Under the two debris bins of a runway sweeper lies a magnet bar, 506 mm long, 40 mm wide, 25 mm high and 2.7 kg in mass. This part carries one end of it; 40 are needed a year. It sits between two cross members, 30 mm high, whose facing sides are 195 mm apart. Measured from the rear one and from the members' tops, the bar's centreline is 100 mm forward and its underside 25.5 mm down. The bins rest on the members. With them out, the bar must lift straight up by hand. The part also keeps the bins from sliding sideways, standing 1 mm outside their outer walls. Nothing may hang more than 33 mm below the members' tops. The place is wet and gritty, and steel scraps collect there.

One upright plate can do both jobs. It is laser-cut from 4 mm 304, which hardly responds to the magnet and resists rust. At 195 mm long it fits between the cross members and is welded to them.

A slot 41 mm wide, open at the top, takes the bar with 0.5 mm to spare on each side. Under it 7.5 mm of plate remain. Even five times the bar's share of weight, 66 N in the middle of the slot, stresses that bridge by only about 18 MPa. The plate rises 30 mm above the members, so that its upper part stands beside the bin wall as a guide. Chamfers of 8 mm at the slot's mouth lead the bar in. There is no latch: the bins lie over the bar and hold it down.

The part in build123d (millimetres):

```python
"""Magnet cradle. x is forward and z up; the rear cross member's facing side is at x = -425, and the members' tops are at z = 175."""

from build123d import *

SIDE_T = 4
COLLECTOR_SIDE = [(-512, 142), (228, 142), (228, 520), (-40, 520), (-160, 384), (-512, 384)]
CROSS_TUBE = 30
BIN_TUBES = [(-440, 160), (-215, 160)]
BIN_Y = -325
MAGNET = (506, 40, 25)
MAGNET_Z = 149.5
GUIDE_TOP = 205
CUT = Mode.SUBTRACT


def span(size, middle=0):
    return middle - size / 2, middle + size / 2


def block(x, y, z, mode=Mode.ADD):
    with Locations((min(x), min(y), min(z))):
        Box(*(abs(b - a) for a, b in (x, y, z)), align=Align.MIN, mode=mode)


def outline(plane, points, radius=0):
    """A polygon on a plane, with its corners rounded."""
    turn = sum(a[0] * b[1] - a[1] * b[0] for a, b in zip(points, [*points[1:], points[0]]))
    with BuildSketch(plane) as sketch:
        Polygon(*(points if turn > 0 else points[::-1]), align=None)
        if radius:
            fillet(sketch.vertices(), radius)
    return sketch.sketch


def plate(points, t, radius=0):
    """A flat piece in x and z, with its thickness shared about y = 0, so that it serves either hand."""
    extrude(outline(Plane.XZ, points, radius), t / 2, both=True)


def square_plate(x, z, t, radius=0):
    plate([(x[0], z[0]), (x[1], z[0]), (x[1], z[1]), (x[0], z[1])], t, radius)


# It also guides the bins, which hold the magnet bar down; with them out the bar lifts free, and the scraps come off with the stainless sleeve that is drawn off the bar
with BuildPart() as part:
    square_plate((BIN_TUBES[0][0] + CROSS_TUBE / 2, BIN_TUBES[1][0] - CROSS_TUBE / 2), (COLLECTOR_SIDE[0][1], GUIDE_TOP), SIDE_T)
    block(span(MAGNET[1] + 1, BIN_Y), span(SIDE_T), (MAGNET_Z, GUIDE_TOP), CUT)
    chamfer(part.edges().filter_by(Axis.Y).group_by(Axis.Z)[-1], 8)

result = part.part
```
